The left front part of a router's vacuum table lies on steel cross members and carries grooved grid plates. From the bed's middle line and front end, it fills x -1,035 to 343 and y -16 to 1,140 mm, where further boards follow; its top is 25 mm above the steel. From x -983 outward that steel is the bed's side member, which runs lengthwise, level with the cross members. Clamping rails 30 mm wide and 25 mm high run lengthwise at x -1,005, -335 and 335, from y 20, with their undersides 10 mm above the steel. They are screwed into steel by M5 pairs at y 50, 300, 580, 860 and 1,140, 10 mm either side. Suction spigots of 39.8 mm pass at (-691, 391) and (-21, 391). Grid plates centred on x -670 and 0 take M5 screws 308.5 mm either side, at y 55 and 1,105. Pop-up sheet stops, 62 mm wide, rise at (-670, 2), (65, 2) and (-1,042, 380), reaching 17 mm toward the sheet; covers are screwed 55 mm either side of the front two. The table carries 3000 N, and its temperature varies. Forty a year.

The board is held to steel along its whole length, so it should grow with heat much as steel does. Phenolic laminate comes close, takes threads and routes cleanly. It is 25 mm thick and stops 1 mm short of each joint line.

Three grooves, 30.4 mm wide and 15 mm deep, leave a 10 mm floor. The clamping rails' screws pass through that floor into the steel and hold the board down, so it needs no screws of its own. The third groove runs out over the side joint, and its rail covers the seam.

Spigot holes are 40.4 mm. The grid's M5 threads are 14 mm deep and stay blind, so they leak no air.

Notches 72 mm wide clear the three stops. The side notch leaves only 3.8 mm of wall beside the outer groove, which the steel below and the rail support. Four M5 holes in the front edge take the covers.

The part in FreeCAD (millimetres):

```python
"""Front base board."""

from itertools import product as pairs

import FreeCAD as App
import Part
from FreeCAD import Vector

CLEAR = {3: 3.4, 4: 4.5, 5: 5.5, 6: 6.6, 8: 9, 10: 11}
BED_TOP = 683
CROSS_Y = (50, *range(300, 2541, 280), 2790, 3020)  # one under each joint of the base boards
BASE_THICK, BASE_HALF, BASE_FRONT, BASE_REAR, BASE_SEAM_X, BASE_GAP = 25, 1035, -16, 3060, 343, 2
SKIM = 2  # rails, ports and screws lie that far or more under the grid, which the machine skims true with its own spindle
GRID_THICK = 12
GRID_PITCH = 42
GRID_MARGIN = 14
BASE_TOP = BED_TOP + BASE_THICK
ZONE_PITCH, T_RAIL_WIDTH, T_RAIL_HEIGHT, T_RAIL_SCREW, T_GROOVE_END = 670, 30, 25, 10, 8
T_RAIL_LOW = BASE_TOP + GRID_THICK - SKIM - T_RAIL_HEIGHT
T_RAIL_SCREW_Y = [y + v for y in CROSS_Y for v in (-T_RAIL_SCREW, T_RAIL_SCREW)]
ZONE_X = [k * ZONE_PITCH for k in (-1, 0, 1)]
T_RAIL_X = [k * ZONE_PITCH / 2 for k in (-3, -1, 1, 3)]
ZONE_FRONT, ZONE_LENGTH = 20, 1120
REAR_ZONE_LENGTH = 784
ZONES = [(ZONE_FRONT + k * ZONE_LENGTH, REAR_ZONE_LENGTH if k == 2 else ZONE_LENGTH) for k in range(3)]
BASE_ROWS = (BASE_FRONT, ZONES[1][0], ZONES[2][0], BASE_REAR)
PORT_X, PORT_Y = -GRID_PITCH / 2, GRID_MARGIN + 8.5 * GRID_PITCH  # each port takes the place of a land, where eight grooves feed it
PORT_SPIGOT = 40
GRID_SCREW_X, GRID_SCREW_Y = 308.5, GRID_MARGIN + GRID_PITCH / 2  # outside the outermost groove, so that no screw lets air into a zone
FRONT_STOP_X = (-670, 65)
FRONT_STOP_Y = 2
SIDE_STOP_AT = (-1042, 380)
STOP_COVER_SCREW = 55
STOP_FACE = 17
STOP_NOTCH = 72
UP = Vector(0, 0, 1)
FRONT = Vector(0, -1, 0)


def span(half, middle=0.0):
    return middle - half, middle + half


def block(x, y, z):
    """A box between limits."""
    return Part.makeBox(x[1] - x[0], y[1] - y[0], z[1] - z[0], Vector(x[0], y[0], z[0]))


def holes(points, d, depth, out=UP):
    """Holes into a face that looks along out."""
    return [Part.makeCylinder(d / 2, depth, Vector(*p), out * -1) for p in points]


def rounded(width, height, radius, at=(0, 0), z=0):
    """A block as thick as the board, with rounded upright edges."""
    solid = block(span(width / 2, at[0]), span(height / 2, at[1]), (z, z + BASE_THICK))
    upright = [e for e in solid.Edges if e.BoundBox.ZLength > BASE_THICK / 2]
    return solid.makeFillet(radius, upright)


STOP_FRAMES = [
    *[App.Placement(Vector(x, FRONT_STOP_Y, 0), App.Rotation()) for x in FRONT_STOP_X],
    App.Placement(Vector(*SIDE_STOP_AT, 0), App.Rotation(UP, -90)),
]  # +y points to the sheet


def grid_screws(length):
    return list(pairs(span(GRID_SCREW_X), (GRID_SCREW_Y, length - GRID_SCREW_Y)))


def board_limits(k, side):
    """Of the k-th board from the front, left or right of the seam."""
    gap = BASE_GAP / 2
    return sorted((side * BASE_HALF, BASE_SEAM_X + side * gap)), (BASE_ROWS[k] + gap * (k > 0), BASE_ROWS[k + 1] - gap * (k < 2))


def rail_groove(x, z):
    length = BASE_REAR - ZONE_FRONT + 4 * T_GROOVE_END
    return rounded(T_RAIL_WIDTH + 0.4, length, T_GROOVE_END, (x, ZONE_FRONT - T_GROOVE_END + length / 2), z)


k = 0
side = -1

(x0, x1), (y0, y1) = limits = board_limits(k, side)


def on_it(points, z=BASE_THICK):
    return [(x, y, z) for x, y in points if x0 < x < x1 and y0 < y < y1]


floor, reach = T_RAIL_LOW - BED_TOP, STOP_FACE + 1

part = block(*limits, (0, BASE_THICK))
part = part.cut([rail_groove(x, floor) for x in T_RAIL_X if x0 < x + T_RAIL_WIDTH / 2 and x < x1])
part = part.cut(holes(on_it(pairs(T_RAIL_X, T_RAIL_SCREW_Y), floor), CLEAR[5], floor))
part = part.cut(holes(on_it((x + PORT_X, y + PORT_Y) for x in ZONE_X for y, _ in ZONES), PORT_SPIGOT + 0.4, BASE_THICK))
part = part.cut(holes(on_it((x + u, y + v) for x in ZONE_X for y, length in ZONES for u, v in grid_screws(length)), 5, 14))

notch = rounded(STOP_NOTCH, 4 * reach, 8.5, (0, -reach))
part = part.cut([notch.transformed(frame.toMatrix()) for frame in STOP_FRAMES])
part = part.cut(holes([(u, BASE_FRONT, BASE_THICK / 2) for x in FRONT_STOP_X for u in span(STOP_COVER_SCREW, x)], 5, 14, FRONT))

result = part.removeSplitter()
Part.show(result)
```
